A visible cover over the outer side of a robot's left front castor, beside its laser scanner. Coordinates in mm: x forward and y left from the base's middle, z from the floor.

- Floor plate top z 67. M4 screws come up at x 135, 225 and 295, y 256.
- Castor bracket: x 214 to 358, y 142 to 214, top z 105. Its nuts and screws reach z 113.5.
- Shell inside: y 284.5 and x 383.5, corner radius 68.5. Its edge is at z 92 along the side and rises to 132 at the nose, between y 215 and y 140.
- Shell's feet: against its inside at x 245 to 275, and at the nose at y 165 to 195, up to z 84.
- Shell's lead-in: the opening over its edge starts at x 62. There a tongue bends in to x 97, y 278, with its lower edge at z 93.5.
- Scanner basin: edge at y 195, z 136. From x 326 its front corner is cut off slantwise, to y 129 at x 383, where the edge is down at z 115.
- Bulkhead behind: x 120 up to y 221, then sweeping back to x 96 at y 277.
- The scan begins at z 138.5; stay below it.
- A Wi-Fi antenna, 50 x 12, sticks underneath and must radiate.
- Knocks from shoes.
- 120 a year.

The antenna rules out metal, and 120 a year won't repay a mould for a curved hollow shape. I print it in PA12 powder with a 2 mm skin, to be painted.

From the shell's edge at z 92 the top rises gently to z 100 at y 218, which keeps it low under the scan. Then it climbs steeply to a 12 mm ridge at z 138 beside the basin. At the front it swells round the corner, over the bracket's outer edge. A skirt hangs down to z 85 behind the shell's edge, so no gap shows.

The inner wall is cut away below z 116 to let the bracket in, while the outer skin stays closed. The bracket's edge at y 214, z 105 comes nearest to the skin. With the flank at z 107 at y 216, the skin's inside would just meet that edge, and print and welded bracket can each be some tenths out, so the cover could jam on the bracket. So the flank stands at y 217.5 there, which leaves 1.5 mm sideways, to be checked on the first print.

Three 11 mm bosses reach the floor plate, with 5.6 mm holes for melted-in M4 inserts. The usual insert wants that size; a 5 mm hole would be 0.6 mm too tight. 2.7 mm of wall is left round them.

The part in CadQuery (millimetres):

```python
"""Left cheek."""

import cadquery as cq

LENGTH = 770
WIDTH = 572
SKIRT_Z = 62
SKIN = 1.5
PLAY = 0.5
SIDE = WIDTH / 2
LEAD_IN_X, RECESS_X, RECESS_Y, BULKHEAD_X = 62, 97, 278, 120
LEDGE_Z = 92
ROOF_Z = 205
CHEEK_WALL, CHEEK_INNER_Y, CHEEK_KNEE_X, CHEEK_TIP_Y, CHEEK_SKIRT = 2, 196, 327, 131, 7
CHEEK_ROWS = (  # z, y of the flank, x where the top sweeps up, start of the corner's arc, its end y, its radius
    (LEDGE_Z, 284, 305, (315, 283.8), 216, 68),
    (100, 218, 300, (318, 271), 202, 74),
    (107, 217.5, 316, (321, 259), 190, 82),  # its flank clears the castor bracket by 1.5
    (120, 213, 323, (326, 238), 167, 100),
    (138, 208, 327, (331, 207), 136, 140),
)
CHEEK_BOSSES, CHEEK_BOSS_D, CHEEK_CLEAR_Z = ((135, 256), (225, 256), (295, 256)), 11, 116
BULKHEAD_Y = 221
PLATE_T = 5
FLOOR_Z = SKIRT_Z + PLATE_T

WING = [(BULKHEAD_X - SKIN / 2, BULKHEAD_Y), (RECESS_X - SKIN, RECESS_Y - SKIN)]  # the bulkhead's ends sweep back to the shell's lead-in


def cheek_plan(row, wall):
    """One level of the left cheek, or with wall of the room under it."""
    z, flank, sweep, (arc_x, arc_y), end_y, radius = row
    front, back, inner = LENGTH / 2 - SKIN - PLAY - wall, LEAD_IN_X - 10 - wall, CHEEK_INNER_Y + wall
    start, end = (arc_x, arc_y - wall), (front, max(end_y, CHEEK_TIP_Y + 3 * wall + 2))
    return (
        cq.Workplane("XY", origin=(0, 0, z - wall))
        .polyline([end, (front, CHEEK_TIP_Y + 3 * wall), (CHEEK_KNEE_X + wall / 2, inner), (back, inner), (back, flank - wall), (sweep, flank - wall), start])
        .radiusArc(end, radius)
        .wire()
        .val()
    )


def cheek_body(wall):
    rows = ((LEDGE_Z - CHEEK_SKIRT, *CHEEK_ROWS[0][1:]), *CHEEK_ROWS)
    return cq.Workplane(obj=cq.Solid.makeLoft([cheek_plan(row, wall) for row in rows], True))


def make_left_cheek():
    cheek = cheek_body(0).cut(cheek_body(CHEEK_WALL))

    # open over the castor bracket; the cut follows the inner wall and leaves the skin whole
    front, inner = LENGTH / 2 - SKIN - PLAY - CHEEK_WALL - 1, CHEEK_INNER_Y + 2 * CHEEK_WALL
    clearance = (
        cq.Workplane("XY")
        .polyline([(0, 0), (front, 0), (front, CHEEK_TIP_Y + 7 * CHEEK_WALL), (CHEEK_KNEE_X + 2 * CHEEK_WALL, inner), (0, inner)])
        .close()
        .extrude(CHEEK_CLEAR_Z)
    )

    # it ends at the bulkhead, but for a strip beside the shell that runs on to x 62
    edge = [(x + SKIN, y + PLAY) for x, y in WING]
    behind = (
        cq.Workplane("XY")
        .polyline([(0, 0), (edge[0][0], 0), *edge, (LEAD_IN_X, edge[-1][1]), (LEAD_IN_X, SIDE), (0, SIDE)])
        .close()
        .extrude(ROOF_Z)
    )

    floor = cq.Workplane("XY", origin=(0, 0, FLOOR_Z)).pushPoints(CHEEK_BOSSES)
    bosses = floor.circle(CHEEK_BOSS_D / 2).extrude(LEDGE_Z + 2.2 - FLOOR_Z)
    floor = cq.Workplane("XY", origin=(0, 0, FLOOR_Z)).pushPoints(CHEEK_BOSSES)
    inserts = floor.circle(5.6 / 2).extrude(10)  # for heat-set inserts M4

    return cheek.cut(clearance).cut(behind).union(bosses).cut(inserts)


result = make_left_cheek()
```
